Carries the battery of a spraying drone between two frame beams. Datum: the centre of the surface on which the battery stands; x across, y toward the tank, z up.

- Battery: 10.2 kg, 237 mm wide, 139 deep, on two feet 90 mm either side of centre. Landings double its weight.
- Two plastic guides for its narrow sides have their backs at x = ±127, with screws at y = ±28, z = 62 and 114.
- Beams: top faces from x = ±165 to ±190, 155 mm up at y = 0, rising 22° toward the tank. M5 screws at x = ±177.5, at y = 0 and 28, 31 mm apart along the slope.
- A flow meter hangs underneath: M4 screws at x = ±46, y = 1.
- The tank begins at y = 80. Air should reach the battery.
- Spray and washing.
- 500 a year.

A strap of sheet under the battery and up both sides does the whole job. At 500 a year it is laser cut and folded, with no tooling. 5052-H32 takes 2 mm bends in 1.9 mm sheet without cracking, and is anodised against the spray.

The strap is 88 mm wide, enough for the guides' screws. The battery is deeper and stands out on both sides, where air reaches it.

At twice its weight each foot presses with 100 N, 37 mm from the side wall: 3.7 N m on 88 x 1.9² / 6 = 53 mm³ gives 70 MPa. The flanges reach 37 mm from the wall to the beam and see the same. Both are well below the alloy's yield.

The flanges must lie flat on beams that slope 22°, so their bend lines slant across the side walls. They are folded first, while the blank is still flat, and the two sides after. All holes are cut in the flat.

The part in build123d (millimetres):

```python
"""Battery hanger. Hangs from both side beams behind the tank.
The origin lies in the rear end of the frame: the brief's datum is at y = 93, z = -112, with the same axes."""

import math
from build123d import *

FRAME_PITCH = 6.4  # degrees by which both ends of the frame lean forward, and the hanger with them
FRONT_AT, REAR_AT = (0, -295, 538), (0, 280, 417)
SIDE_H = 50
SIDE_W = 25
SIDE_X = 165
FLANGE_X = SIDE_W / 2  # the screws in a side beam's top wall
LUG_MID = 54
SHEET_T = 1.9
BEND_R = 2
BATTERY_Y = 93
BATTERY_FLOOR = -112
GUIDE_X = 127
GUIDE_SCREWS = [(y, z) for y in (-28, 28) for z in (-50, 2)]
HANGER_Y, HANGER_SCREWS = (50, 138), (160, 191)
METER_Y = 94
METER_PITCH = 92
Z = Vector(0, 0, 1)
CUT = Mode.SUBTRACT
CLEAR = {3: 3.4, 4: 4.5, 5: 5.5, 6: 6.6}


def point(frame, x=0, y=0, z=0):
    return (frame * Pos(x, y, z)).position


def way(frame, x=0, y=0, z=0):
    return (point(frame, x, y, z) - frame.position).normalized()


FRONT = Pos(FRONT_AT) * Rot(FRAME_PITCH, 0, 0)
REAR = Pos(REAR_AT) * Rot(FRAME_PITCH, 0, 0) * Rot(0, 0, 180)
SIDE_RUN = point(REAR, 0, LUG_MID) - point(FRONT, 0, LUG_MID)
SIDE_SLOPE = math.degrees(math.atan2(SIDE_RUN.Z, SIDE_RUN.Y))
SIDES = Pos(point(FRONT, 0, LUG_MID) + SIDE_RUN / 2) * Rot(SIDE_SLOPE, 0, 0)  # midway between the side beams, y along them


def rod(d, a, b):
    a, b = Vector(a), Vector(b)
    return Solid.make_cylinder(d / 2, (b - a).length, Plane(a, z_dir=b - a))


def outline(corners):
    """A face from corners (x, y) or (x, y, radius)."""
    with BuildSketch() as sketch:
        with BuildLine():
            Polyline(*[c[:2] for c in corners], close=True)
        make_face()
        for x, y, radius in (c for c in corners if len(c) > 2):
            fillet(sketch.vertices().sort_by_distance((x, y, 0))[0], radius)
    return sketch.sketch.face()


def prism(corners, start, end, plane=Plane.XY):
    return Solid.extrude(plane.offset(start) * outline(corners), plane.z_dir * (end - start))


def both_sides(corners):
    return corners + [(-c[0], *c[1:]) for c in reversed(corners)]


BEAMS_IN_REAR = REAR.inverse() * SIDES


def hanger_corner(y):
    """Where a side of the hanger starts to bend out over the side beam: its height, and its place along that beam."""
    start, along = point(BEAMS_IN_REAR, 0, 0, SIDE_H / 2 - BEND_R), way(BEAMS_IN_REAR, 0, 1)
    run = (y - start.Y) / along.Y
    return (start + along * run).Z, run


inner, outer, top = GUIDE_X, GUIDE_X + SHEET_T, SIDE_H / 2
with BuildPart() as hanger:
    add(prism(both_sides([(inner, BATTERY_FLOOR, BEND_R), (inner, 100), (outer, 100), (outer, BATTERY_FLOOR - SHEET_T, BEND_R + SHEET_T)]), -HANGER_Y[0], -HANGER_Y[1], Plane.XZ))
    split(bisect_by=Plane(BEAMS_IN_REAR).offset(top - BEND_R), keep=Keep.BOTTOM)
    flange = [(inner, top - BEND_R - 0.01), (inner, top + SHEET_T, BEND_R + SHEET_T), (SIDE_X + SIDE_W, top + SHEET_T), (SIDE_X + SIDE_W, top), (outer, top, BEND_R), (outer, top - BEND_R - 0.01)]
    for side in (1, -1):
        add(BEAMS_IN_REAR * prism([(side * c[0], *c[1:]) for c in flange], *(-hanger_corner(y)[1] for y in HANGER_Y), Plane.XZ))
        add([BEAMS_IN_REAR * Pos(side * (SIDE_X + FLANGE_X), y, top) * rod(CLEAR[5], -Z, Z * 3) for y in HANGER_SCREWS], mode=CUT)
        add([rod(CLEAR[4], (side * inner, BATTERY_Y + y, z), (side * outer, BATTERY_Y + y, z)) for y, z in GUIDE_SCREWS], mode=CUT)
        add(Pos(side * METER_PITCH / 2, METER_Y, BATTERY_FLOOR) * rod(CLEAR[4], Z, Z * -3), mode=CUT)

result = hanger.part
```
